- Backs the edge of a side panel beside the first locker door of a delivery vehicle, and keeps rain from passing between panel and door post.
- Datum: the front edge of the post, which is 30 wide and of welded aluminium.
- The panel's back lies 18 outside the post's face. The panel ends 12.5 from the datum. It is bonded to this part.
- The door begins at 17.5. As it opens, its heel swings back to 14.7.
- Rails close the post's ends, 820 apart.
- People lean on the panel's edge.
- 50 a year.

The gap to fill is 18 deep and 820 long, and everything about its width follows from the door. I use a solid bar of 6063, 12 x 18, sawn to length and welded along the post.

At 12 wide, its edge stops 0.5 short of the panel's, so it can't be seen. It also stays 2.7 clear of the door's heel. A bar as wide as the post would block the door.

A folded strip would be lighter, but could flex under a person's weight and work the joint. The solid bar carries that push straight into the post. It also gives the panel a flat land 12 wide from rail to rail, and with no break in it there is no path for rain.

CAD program (build123d, mm):

```python
"""Jamb, drawn about its middle: z runs up the post, whose front edge lies at x = -6 and whose face at y = 9."""

import math
from build123d import *

BELT = 553
LEAN = 1.5
PANEL = 2
TUBE = 30
POST_N = -20
JAMB_W = 12
DECK_T = 3
EAVE_RAIL_V = 1422


def sin(angle):
    return math.sin(math.radians(angle))


def cos(angle):
    return math.cos(math.radians(angle))


def outline(corners):
    """A sketch through corners (u, v) or (u, v, radius)."""
    with BuildSketch() as sketch:
        Polygon(*[c[:2] for c in corners], align=None)
        for u, v, *radius in corners:
            if radius and radius[0] > 0:
                fillet(sketch.vertices().sort_by_distance((u, v))[0], radius[0])
    return sketch.face()


def span(u0, u1, v0, v1, r=0):
    return [(u0, v0, r), (u1, v0, r), (u1, v1, r), (u0, v1, r)]


def about(centre, w, h, r=0):
    return span(centre[0] - w / 2, centre[0] + w / 2, centre[1] - h / 2, centre[1] + h / 2, r)


def slab(corners, w0, w1, plane=Plane.XY, mode=Mode.ADD, taper=0):
    """Extrudes an outline from w0 to w1 along the plane's normal."""
    extrude(plane.offset(w0) * outline(corners), abs(w1 - w0), dir=plane.z_dir * math.copysign(1, w1 - w0), taper=taper, mode=mode)


def deck_v(w):
    """Height of the vehicle's floor, on which the lower rail lies, measured up the leaning side wall; w is the place from the wall's outer face, negative inward."""
    return BELT + (DECK_T - w * sin(LEAN)) / cos(LEAN)


SILL_RAIL_V = deck_v(-PANEL - TUBE) + TUBE / 2
POST_V = (SILL_RAIL_V + TUBE / 2, EAVE_RAIL_V - TUBE / 2)

half = (POST_V[1] - POST_V[0]) / 2
with BuildPart() as bar:
    slab(about((0, 0), JAMB_W, -PANEL - POST_N), -half, half)

result = bar.part
```
